This link joins a robot arm's wrist pitch axis to its tool roll drive, in dry rooms, with up to 36 N m at the pitch axis; we need 300 a year. From the pitch axis and the fork's middle, the fork faces stand 37.7 mm to each side; a fixed Ø55 gear enters from the right to 2.6 mm past the middle, round a turning Ø25 output that ends 1.3 mm past it, with six M4 threads on Ø17 and a Ø2.5 dowel at 10 mm radius; on the left go a 25×37×7 bearing, a 4 mm wide seal and a Ø6 stop pin at 25 mm radius, 6 mm deep, with 3.5 mm of rubber beyond ±110°. The front end, 82 mm out, takes an adapter with a Ø64×2 spigot and four M3 screws on Ø59, and a 40 mm square motor reaching back to 34 mm. A hexagon post, 5.5 mm across flats, is screwed to the middle of the gear's output and leads the motor's cables out through the left bearing; a Ø4 gauge pin at 31 mm radius, opposite the stop pin, sets the middle of the travel; a cover under the tube takes two M3 screws, 56 and 77 mm out.

The part is a shell round a gear, a bearing and a motor. At 300 a year I sand cast it in A356, T6, with one core that prints at the tube and at both ends of the barrel, then mill the seats. Walls are 4 mm.

The barrel is Ø89 × 73 mm, which leaves 1.2 mm to each fork face. The gear's output screws to a 5.5 mm web. Round its Ø31 land the room is milled to Ø63 and 3 mm deeper than the output's face, so the turning housing stays 1.7 mm off the fixed gear.

The stop groove is 8 mm wide and 6.5 mm deep, and runs 125° each way: the travel, the pin's own radius and the rubber.

The tube is Ø68. Its mouth is 45 mm square inside, 2.5 mm clear of the motor on each side, and leaves metal for the M3 threads. Behind the mouth it opens out to keep the wall thin.

The part in CadQuery (millimetres):

```python
"""Wrist housing."""

import math
import cadquery as cq

J5_RANGE = 110
DRAFT = 1
WALL = 4
SLOPE = math.tan(math.radians(DRAFT))
FACING = 1.5  # stock on the faces between a hub and its fork
LEAD = 0.5  # lead-in of a bore
BREAK = 0.4  # chamfer on the cut edges of a casting that a hand meets
SEATED = 0.01
WRIST_R = 44.5
WRIST_X = 36.5
J5_SEAT = 44
TUBE_D = 68
TUBE_END = 82
RING_PILOT = 64
RING_DEPTH = 2.2
RING_PCD = 59
BELLY_SCREWS = (56, 77)

# the gear of the joint
GEAR_LENGTH, GEAR_SINK = 37, 8.3
OUT_D, OUT_PCD, OUT_N = 25, 17, 6
PIN_D, PIN_R = 2.5, 10
WEB, LAND, TROUGH_W = 5.5, 15.5, 16
REGISTER_H = 1.5
TROUGH = 3  # a hub is milled this deep round the land of its gear's output, where it passes the gear's screw heads or bearing ring

# the support bearing
PIVOT_OUTER, PIVOT_SHOULDER = 37, 33.5
SEAL_W = 4
PIVOT_BEARING_W = 7
FLOAT = 0.5
PIVOT_DEPTH = SEAL_W + FLOAT + PIVOT_BEARING_W

# the stop
STOP_D, STOP_R, STOP_BUFFER, STOP_OVERRUN = 6, 25, 3.5, 0.5
STOP_GROOVE, STOP_DEPTH, STOP_ZERO = 8, 6.5, 31
ZERO_PIN = 4

MOTOR_SIDE = 40
THREAD_PITCH = {3: 0.5}
CLEARANCE = {4: 4.5}
HEAD_D = {4: 7}
DRILL_POINT = math.tan(math.radians(20)) / 2


def polar(radius, angle):
    return radius * math.cos(math.radians(angle)), radius * math.sin(math.radians(angle))


def turned(profile):
    """The solid of the closed profile (x, radius) about the joint's axis."""
    return cq.Workplane("XY").polyline(profile).close().revolve(360, (0, 0, 0), (1, 0, 0))


def blind_holes(places, d, core, depth, drill):
    """Holes of diameter d down from the places, each with its core drilled deeper."""
    tool = (
        cq.Workplane("XZ")
        .polyline([(0, -drill - core * DRILL_POINT), (core / 2, -drill), (core / 2, -depth), (d / 2, -depth), (d / 2, 0), (0, 0)])
        .close()
        .revolve(360, (0, 0, 0), (0, 1, 0))
        .val()
    )
    return places.eachpoint(lambda loc: tool.moved(loc), True)


def tapped(places, m, depth):
    return blind_holes(places, m, m - THREAD_PITCH[m], depth, depth + 2 * THREAD_PITCH[m])


# barrel with draft to both sides and broken rims, and the tube
rim = BREAK / (1 - SLOPE)
barrel = turned([
    (-WRIST_X, 0),
    (-WRIST_X, WRIST_R - BREAK),
    (-WRIST_X + rim, WRIST_R - BREAK + rim),
    (0, WRIST_R + WRIST_X * SLOPE),
    (WRIST_X - rim, WRIST_R - BREAK + rim),
    (WRIST_X, WRIST_R - BREAK),
    (WRIST_X, 0),
])
wrist = barrel.union(cq.Workplane("XZ").circle(TUBE_D / 2).extrude(TUBE_END))

# room round the gear, with the output pilot, its land and the trough round it
out = J5_SEAT - GEAR_SINK - GEAR_LENGTH
room_r = WRIST_R - WALL
floor = out - TROUGH + FACING
gear_room = turned([
    (out, 0),
    (out, OUT_D / 2),
    (out + REGISTER_H - LEAD, OUT_D / 2),
    (out + REGISTER_H, OUT_D / 2 + LEAD),
    (out + REGISTER_H, LAND),
    (out - TROUGH, LAND),
    (out - TROUGH, LAND + TROUGH_W),
    (floor, LAND + TROUGH_W),
    (floor, room_r - 1),
    (floor + 1, room_r),
    (WRIST_X + FACING, room_r),
    (WRIST_X + FACING, 0),
])

# room between the web and the bearing wall, with the screw head face
wall = -WRIST_X + PIVOT_DEPTH + 2.5
stop_wall = -WRIST_X + STOP_DEPTH + 3.5
bearing_boss = PIVOT_OUTER / 2 + WALL + 0.5
stop_boss = STOP_ZERO + ZERO_PIN / 2 + 2.3
head_face = (OUT_PCD + HEAD_D[4] + 1) / 2
back_room = turned([
    (wall, 0),
    (wall, bearing_boss),
    (stop_wall, bearing_boss),
    (stop_wall, stop_boss),
    (WALL + 0.5 - WRIST_X, stop_boss),
    (WALL + 0.5 - WRIST_X, room_r),
    (out - WEB - FACING, room_r),
    (out - WEB - FACING, head_face),
    (out - WEB, head_face),
    (out - WEB, 0),
])

# rooms in the tube: a square way for the motor, and a wider round with a flat over the belly
half = MOTOR_SIDE / 2 + 2.5
motor_way = (
    cq.Workplane("XZ", origin=(0, -30, 0))
    .rect(2 * half, 2 * half)
    .extrude(TUBE_END - 26)
    .edges("|Y")
    .fillet(7)
)
tube_r = TUBE_D / 2 - WALL
chord = math.sqrt(tube_r**2 - half**2)
tube_room = (
    cq.Workplane("XZ", origin=(0, -WRIST_R, 0))
    .moveTo(chord, -half)
    .threePointArc((0, tube_r), (-chord, -half))
    .close()
    .extrude(TUBE_END - WRIST_R - 13)
    .edges("|Y")
    .fillet(6)
)
wrist = wrist.cut(gear_room).cut(back_room).cut(motor_way).cut(tube_room)

# ring seat and ring screws
ring_seat = (
    cq.Workplane("XY")
    .polyline([
        (0, -TUBE_END),
        (RING_PILOT / 2 + LEAD, -TUBE_END),
        (RING_PILOT / 2, -TUBE_END + LEAD),
        (RING_PILOT / 2, -TUBE_END + RING_DEPTH),
        (0, -TUBE_END + RING_DEPTH),
    ])
    .close()
    .revolve(360, (0, 0, 0), (0, 1, 0))
)
ring_screws = cq.Workplane("XZ", origin=(0, -TUBE_END + RING_DEPTH, 0)).polarArray(RING_PCD / 2, -15, 360, 4)
wrist = wrist.cut(ring_seat).cut(tapped(ring_screws, 3, 7))

# output screws, output dowel and the way of the wrist post
web = cq.Workplane("YZ", origin=(out, 0, 0))
wrist = (
    wrist
    .cut(web.polarArray(OUT_PCD / 2, 180 / OUT_N, 360, OUT_N).circle(CLEARANCE[4] / 2).extrude(-WEB - FACING))
    .cut(web.center(PIN_R, 0).circle(PIN_D / 2).extrude(-WEB - FACING))
    .cut(web.circle(8 / 2).extrude(-WEB - FACING))
)

# bearing seat and bearing shoulder
seat_r = (PIVOT_OUTER - SEATED) / 2
wrist = wrist.cut(turned([
    (-WRIST_X, 0),
    (-WRIST_X, seat_r + LEAD),
    (-WRIST_X + LEAD, seat_r),
    (-WRIST_X + PIVOT_DEPTH, seat_r),
    (-WRIST_X + PIVOT_DEPTH, PIVOT_SHOULDER / 2),
    (-WRIST_X + PIVOT_DEPTH + 3, PIVOT_SHOULDER / 2),
    (-WRIST_X + PIVOT_DEPTH + 3, 0),
]))

# stop groove
groove_end = J5_RANGE + STOP_OVERRUN + math.degrees((STOP_D / 2 + STOP_BUFFER) / STOP_R)
inner, outer = STOP_R - STOP_GROOVE / 2, STOP_R + STOP_GROOVE / 2
groove = (
    cq.Workplane("YZ", origin=(-WRIST_X, 0, 0))
    .moveTo(*polar(outer, 90 - groove_end))
    .threePointArc((0, outer), polar(outer, 90 + groove_end))
    .lineTo(*polar(inner, 90 + groove_end))
    .threePointArc((0, inner), polar(inner, 90 - groove_end))
    .close()
    .extrude(STOP_DEPTH)
    .edges("|X")
    .fillet(STOP_GROOVE / 3)
)
wrist = wrist.cut(groove)

# gauge pin
far = cq.Workplane(cq.Plane(origin=(-WRIST_X, 0, 0), xDir=(0, 0, 1), normal=(-1, 0, 0)))
wrist = wrist.cut(blind_holes(far.pushPoints([(-STOP_ZERO, 0)]), ZERO_PIN, ZERO_PIN - 0.2, 5, 6))

# belly cover screws
belly = cq.Workplane(cq.Plane(origin=(0, 0, -TUBE_D / 2), xDir=(1, 0, 0), normal=(0, 0, -1)))
wrist = wrist.cut(tapped(belly.pushPoints([(0, y) for y in BELLY_SCREWS]), 3, 6))

result = wrist
```
